This is the main shell of the moving bumper that wraps the front half of a robot vacuum cleaner. It slides back 3.5 mm and sways 2 mm, and takes 35 N in a collision. Heights are from the floor; radii and angles from the body's centre and nose.

It may reach a radius of 165 and must clear a chassis wall at 151. A bottom strip is screwed on from below at height 17.2, with seven 2.2 mm screws on radius 157.5 at 0, ±28.4, ±58.4 and ±85.7°. A top cap sits at height 68. Between 46 and 68, over ±75°, a separate infrared window 2.2 mm thick completes the face. Sensors behind it, at 0, ±30 and ±62°, need support at height 50. A return spring pushes forward at 38 mm either side of the centreline, 153.7 ahead of centre, between heights 35 and 43. Levers touch the inner face at ±38°. Two stops on the chassis end the slide: their front faces lie 5.7 ahead of centre, from 150 to 158 either side of the centreline, between heights 17.5 and 20.5. The outside is visible and silver. 300,000 a year.

A long thin arc that takes knocks all day should flex without breaking, so it is ABS, 2.2 mm thick, injection moulded and painted outside. The inner faces stay bare for welding and gluing. So do the tongue's front, the edges round the window and the top edge at height 68, which are masked while the outside is painted.

The band reaches a radius of 163 at the top and draws in by 0.6° toward the floor, which lets it leave its core. Where the window goes, the inner half of the wall continues 4 mm above the edge as a tongue. The window laps over it, so a knock there bears on plastic and the glue has a wide seat.

Seven bosses 9 mm tall take the strip's screws. The rear pair, at ±85.7°, also serves as the end stop against the chassis. Five ribs rise to height 50 and carry the sensors. Two upright pads at 38 mm bring the inner face back to the return spring. At ±38° the inner face stays plain, so the levers can slide on it as the bumper sways.

The part in FreeCAD (millimetres):

```python
"""Bumper."""

import math
import FreeCAD as App
import Part
from FreeCAD import Vector

DRAFT = 0.6
LEAN = math.tan(math.radians(DRAFT))
SHUT_OFF = 3  # lean of the edges along which a mould's halves shut on each other
WALL = 2.2
SMALL = dict(pilot=1.75, boss=4.8)
HEIGHT = 81
BUMPER_R = 163
BUMPER_Z = (17.2, 68)
BUMPER_END = 91.6
BUMPER_TAIL = 4.4
BAND_Z, BAND_END, BAND_LAP = 46, 75, 4
STRIP_SCREW_R, STRIP_SCREWS = 157.5, (0, 28.4, -28.4, 58.4, -58.4, 85.7, -85.7)
EYES = (0, 30, -30, 62, -62)
EYE_Z = 54.5
LEAF_T, LEAF_Z, LEAF_Y, LEAF_ROOT, LEAF_ARM, LEAF_ANGLE = 0.2, (35, 43), -152.2, 12, 30, 3

ORIGIN, X, Z = Vector(0, 0, 0), Vector(1, 0, 0), Vector(0, 0, 1)


def toward(start, length, angle):
    return (start[0] + length * math.cos(math.radians(angle)), start[1] + length * math.sin(math.radians(angle)))


def bumper_radius(z):
    return BUMPER_R - (BUMPER_Z[1] - z) * LEAN


def leaning(y, start, z):
    """Where a shut-off edge that begins at (y, start) and leans forward has got to at the height z."""
    return y - (z - start) * math.tan(math.radians(SHUT_OFF))


def polygon(*points):
    return Part.Face(Part.makePolygon([*points, points[0]]))


def plate(x0, x1, y0, y1, start, end):
    """An upright plate that has its size at the level start and narrows toward end."""
    inset = (end - start) * LEAN
    wedge = Part.makeWedge(x0, start, -y1, -y1 + inset, x0 + inset,
                           x1, end, -y0, -y0 - inset, x1 - inset)
    return wedge.rotated(ORIGIN, X, 90)


def turned(*profile, start, arc):
    """A profile of (radius, z) corners revolved about an upright axis, from an angle off the nose."""
    face = polygon(*[Vector(radius, 0, z) for radius, z in profile])
    return face.revolve(ORIGIN, Z, arc).rotated(ORIGIN, Z, start - 90)


def around(shape, angles):
    return [shape.rotated(ORIGIN, Z, angle) for angle in angles]


def bumper_band(low, high, start, end, outside=0, inside=WALL):
    return turned(*[(bumper_radius(z) - depth, z) for z, depth in ((low, outside), (high, outside), (high, inside), (low, inside))], start=start, arc=end - start)


def leaf_tip():
    return toward((LEAF_ROOT, LEAF_Y - LEAF_T), LEAF_ARM, -LEAF_ANGLE)


def window_room():
    """The window's place, which laps over a tongue of the bumper."""
    lap, split = BAND_Z + BAND_LAP, bumper_radius(BAND_Z) - WALL / 2
    section = (split + 0.05, BAND_Z), (175, BAND_Z), (175, HEIGHT), (145, HEIGHT), (145, lap), (split - 0.05, lap)
    room = turned(*section, start=-BAND_END, arc=2 * BAND_END)
    # the room's ends lean inward on the way down
    bottom, top = BAND_Z - 1, BUMPER_Z[1] + 2
    x0, x1 = ((z - BUMPER_Z[1] - 1) * math.tan(math.radians(SHUT_OFF)) for z in (bottom, top))
    ends = []
    for side in (1, -1):
        end = polygon(*[Vector(side * x, -140, z) for x, z in ((x0, bottom), (5, bottom), (5, top), (x1, top))])
        ends.append(end.extrude(Vector(0, -40, 0)).rotated(ORIGIN, Z, side * BAND_END))
    return room.cut(ends)


def ahead_of_ends(parting):
    """The room ahead of the bumper's ends, which lean forward."""
    foot, top = (leaning(BUMPER_TAIL, parting, z) for z in (0, HEIGHT))
    face = polygon(Vector(-300, -300, 0), Vector(-300, foot, 0), Vector(-300, top, HEIGHT), Vector(-300, -300, HEIGHT))
    return face.extrude(Vector(600, 0, 0))


def strip_boss(low, height):
    """The screw boss at the nose: two cones and the flat flanks that touch both."""
    near, far = Vector(0, -STRIP_SCREW_R, low), Vector(0, -STRIP_SCREW_R - 2, low)
    near_r, far_r = SMALL["boss"] / 2 + 0.2, SMALL["boss"] / 2
    inset = height * LEAN
    slant = math.asin((near_r - far_r) / 2)
    turn = math.degrees(slant)
    back = Part.makeCone(near_r, near_r - inset, height, near, Z, 180 + 2 * turn).rotated(near, Z, -turn)
    front = Part.makeCone(far_r, far_r - inset, height, far, Z, 180 - 2 * turn).rotated(far, Z, turn - 180)
    flanks = []
    for side in (1, -1):
        flank = polygon(*[near + Vector(side * x, 0, z) for x, z in ((0, 0), (near_r, 0), (near_r - inset, height), (0, height))])
        flanks.append(flank.extrude(Vector(0, -2 * math.cos(slant), 0)).rotated(near, Z, -side * turn))
    return back.multiFuse([front, *flanks]).removeSplitter()


def make_bumper():
    low, high = BUMPER_Z
    part = bumper_band(low, high, -BUMPER_END, BUMPER_END).common(ahead_of_ends(low))
    face = bumper_radius(EYE_Z) - WALL
    rib = plate(-1, 1, -face - 0.5, 1.9 - face, low, BAND_Z + BAND_LAP)
    part = part.multiFuse(around(rib, EYES)).removeSplitter()  # the obstacle sensors stand on these ribs
    part = part.cut(window_room())
    bosses = around(strip_boss(low, 9), STRIP_SCREWS)
    x, y = leaf_tip()
    stops = [plate(x0, x0 + 2, y - 2.8, y + 0.35, low, LEAF_Z[1] + 1) for x0 in (x - 5, 3 - x)]  # the leaf spring bears here
    part = part.multiFuse(bosses + stops).removeSplitter()
    pilot = Part.makeCone(SMALL["pilot"] / 2, SMALL["pilot"] / 2 - 9 * LEAN, 9, Vector(0, -STRIP_SCREW_R, low))
    return part.cut(around(pilot, STRIP_SCREWS)).removeSplitter()


result = make_bumper()
Part.show(result)
```
